Design the blade of a one-hand folding knife that turns 180° on a 4.98 mm pivot. From the pivot axis, with the knife shut, x points to the butt and y to the open side.

The blade space is 3.6 mm wide and includes a 0.5 mm washer on each side. Its floor runs through (48, −6.3), (70, −5.1) and (95, −1.2), then turns up. The handle's back near the pivot is at y = −12.4, and a forefinger must pull the blade open from there. A fixed 2.5 mm pin at (−2.25, −10.4) stops both ends of the swing. When open, a locking strut with an 8° end bears on the tang; in the shut blade's frame that is at x = −4.8, y = −5.8 to −7.8. A sprung 1.6 mm ball at (6.7, 3.8) must hold the blade shut. Strut and ball both spring in from the side that faces you when x points right and y up.

Loads are 100 N on the edge at mid-blade and 100 N on the back at the point. It cuts food and gets wet. Yearly need: 50,000.

Food and rain call for stainless, and the lock and stop faces call for hardness: 420 strip, 2.6 mm thick, blanked, hardened to 52 HRC and ground.

The point lies 93.8 mm from the pivot and clears the end of the space. A 5° flat grind a side rises about 12.6 mm and leaves a full-thickness spine up to about 70 mm from the pivot. The edge bevel is 18° a side.

A tab reaches y = −19.4, which gives the finger 7 mm to pull. Its root and the spine's heel have ground seats of 2 mm radius for the stop pin. At mid-blade, 100 N puts 100 × 52.3 / 10.4 = 503 N on the heel.

The tang's end is ground to the strut's 8°. Its outer corner passes inside the pin by 0.24 mm. A 45° lead-in lets the ball climb back on when closing. The 1.45 mm detent hole sits 0.08 mm beyond the ball, so the ball pulls the blade onto its stop.

The model, in OpenSCAD:

```openscad
/*
Blade, drawn about the pivot.

PIVOT, LEAF_Y, PAD_Y and BALL count y from the handle's centre line, 1 mm nearer its back.
*/

$fn = 96;
ARC_STEPS = 32;  // segments in each rounded corner of the outline
BELLY_FN = 720;
eps = 0.01;

BLADE_T = 2.6;
WASHER_T = 0.5;
GAP = BLADE_T + 2 * WASHER_T;
PIVOT = [0, 1];
BORE = 5;
FIT = 0.02;
HEEL_X = 3.2;
STOP_D = 2.5;
STOP_Y = -10.4;  // far out, since the tang's lock face must pass inside it
PIN_FIT = 0.02;
STOP_SEAT_D = 4;  // ground into the heel and the flipper's root
STOP_SEAT = 0.3;
STOP_X = STOP_D / 2 - HEEL_X - STOP_SEAT;
STOP_SEATS = [for (side = [1, -1]) [side * STOP_X - (STOP_SEAT_D - STOP_D) / 2, side * STOP_Y]];
THROAT_X = STOP_X + STOP_D / 2 - STOP_SEAT;
LEAF_TIP = 4.7;
LEAF_Y = 2.8;
LEAF_ROOT = 67;
LEAF_LOCK = 1.7;  // how deep in the blade space the leaf, the locking strut, wedges on the tang's ramp with all play taken up
RAMP = 8;  // the ramp's angle
PAD_Y = 6.8;
LEAF_L = LEAF_ROOT - LEAF_TIP;
BALL_INSET = 2;
DETENT_D = 1.45;
DETENT_LEAD = 0.08;  // by this lead the ball draws the closed blade against the stop pin
LEAD_IN = 0.15;  // on the ramp's edge, for the ball to climb on closing
LEAD_IN_ANGLE = 45;
BALL = [LEAF_TIP + BALL_INSET, LEAF_Y + BALL_INSET];
BALL_ARM = BALL - PIVOT;
DETENT_TURN = DETENT_LEAD / norm(BALL_ARM) * 180 / PI;
DETENT = [
    BALL_ARM.x * cos(DETENT_TURN) - BALL_ARM.y * sin(DETENT_TURN),
    BALL_ARM.x * sin(DETENT_TURN) + BALL_ARM.y * cos(DETENT_TURN)
];
LOCK_PLAY = FIT + (FIT + PIN_FIT / 2) * (PIVOT.y - PAD_Y) / STOP_Y;  // the tang gives way by the fits of pivot and stop pin
LOCK_FACE = LEAF_ROOT - sqrt(LEAF_L * LEAF_L - LEAF_LOCK * LEAF_LOCK) + LOCK_PLAY + (GAP / 2 - LEAF_LOCK) * tan(RAMP);
LEAD_IN_FACE = LOCK_FACE + (BLADE_T / 2 - LEAD_IN) * (tan(LEAD_IN_ANGLE) - tan(RAMP));
RAMPS = [[LOCK_FACE, RAMP], [LEAD_IN_FACE, LEAD_IN_ANGLE]];  // how far behind the pivot each cuts the blade's middle plane

// corners of the outline: x, y, radius
SPINE = [[39, 12.5, 370], [HEEL_X, 11.6, 1.5]];
TANG = [[HEEL_X, 7.8, 1.5], [-5.1, 7.8, 6.5], [-5.1, -7.7, 0.6], [THROAT_X, -9, 1.5], [THROAT_X, -11.5, 1.2]];
FLIPPER = [[-2.2, -12.4, 0.8], [-0.9, -14.8, 12], [0.7, -19.4, 1.5], [3.6, -19.4, 1.5], [4.2, -13.5, 12], [6, -8, 2]];
POINT = [[76, -4.2, 90], [94, 2.5, 0], [83, 7.2, 60]];
BLADE = concat(SPINE, TANG, FLIPPER, POINT);
EDGE = [[10, -7.6], [76, -4], [100, 4.9]];
BELLY_R = 90;
GRIND_ANGLE = 5;
EDGE_ANGLE = 18;
EDGE_LAND = 0.4;

grind = tan(GRIND_ANGLE);
hone = tan(EDGE_ANGLE);
shoulder = EDGE_LAND / 2 / (hone - grind);
bevel = [[shoulder, shoulder * hone], [(GAP - EDGE_LAND) / 2 / grind, GAP / 2], [-shoulder, GAP / 2]];

function unit(v) = v / norm(v);
function heading(v) = atan2(v.y, v.x);
function xy(corner) = [corner.x, corner.y];

// The angle turned at a corner, positive to the left.
function turn(before, at, after) =
    let (into = at - before, out = after - at)
    atan2(into.x * out.y - into.y * out.x, into * out);

// The start and end of the arc that rounds a corner.
function rounding(before, at, after, radius) =
    let (leg = radius * tan(abs(turn(before, at, after)) / 2))
    [at - unit(at - before) * leg, at + unit(after - at) * leg];

// The centre of an arc that leaves start in direction angle; a negative radius turns right.
function arc_centre(start, angle, radius) = start + radius * [-sin(angle), cos(angle)];

// The points of a rounded corner.
function corner_arc(before, at, after, radius) =
    radius == 0 ? [at] :
    let (
        angle = heading(at - before),
        sweep = turn(before, at, after),
        r = sign(sweep) * radius,
        centre = arc_centre(rounding(before, at, after, radius)[0], angle, r)
    )
    [for (i = [0:ARC_STEPS])
        let (a = angle + sweep * i / ARC_STEPS)
        centre + r * [sin(a), -cos(a)]];

// A closed shape from its corners, each rounded to its radius.
module outline(corners) {
    n = len(corners);
    polygon([
        for (i = [0:n - 1])
            each corner_arc(
                xy(corners[(i + n - 1) % n]),
                xy(corners[i]),
                xy(corners[(i + 1) % n]),
                corners[i].z
            )
    ]);
}

// Section of the ground-off waste: x into the blade from its edge, y across its thickness.
module bevel_section() {
    polygon(concat(
        [[0, 0]],
        bevel,
        [for (i = [len(bevel) - 1:-1:0]) [bevel[i].x, -bevel[i].y]]
    ));
}

module straight_bevel(from, to) {
    translate(from)
        rotate(heading(to - from))
            rotate([90, 0, 90])
                linear_extrude(height = norm(to - from))
                    bevel_section();
}

// flat grind and edge bevel on both sides
module bevels() {
    belly = rounding(EDGE[0], EDGE[1], EDGE[2], BELLY_R);
    into = EDGE[1] - EDGE[0];
    out = EDGE[2] - EDGE[1];

    straight_bevel(EDGE[0], belly[0] + eps * unit(into));
    translate(arc_centre(belly[0], heading(into), BELLY_R))
        rotate(heading(into) - 90)
            rotate_extrude(angle = turn(EDGE[0], EDGE[1], EDGE[2]), $fn = BELLY_FN)
                translate([BELLY_R, 0])
                    mirror([1, 0])
                        bevel_section();
    straight_bevel(belly[1] - eps * unit(out), EDGE[2]);
}

// the ramp that the leaf wedges on, and the ball's lead-in
module ramps() {
    for (ramp = RAMPS)
        translate([-ramp[0], 0, 0])
            rotate([0, ramp[1], 0])
                translate([-10, -25, -25])
                    cube([10, 50, 50]);
}

module blade() {
    difference() {
        linear_extrude(height = BLADE_T, center = true)
            outline(BLADE);

        cylinder(d = BORE, h = 2 * BLADE_T, center = true);
        translate(DETENT)
            cylinder(d = DETENT_D, h = 2 * BLADE_T, center = true);
        for (seat = STOP_SEATS)
            translate(seat)
                cylinder(d = STOP_SEAT_D, h = 2 * BLADE_T, center = true);

        bevels();
        ramps();
    }
}

blade();
```
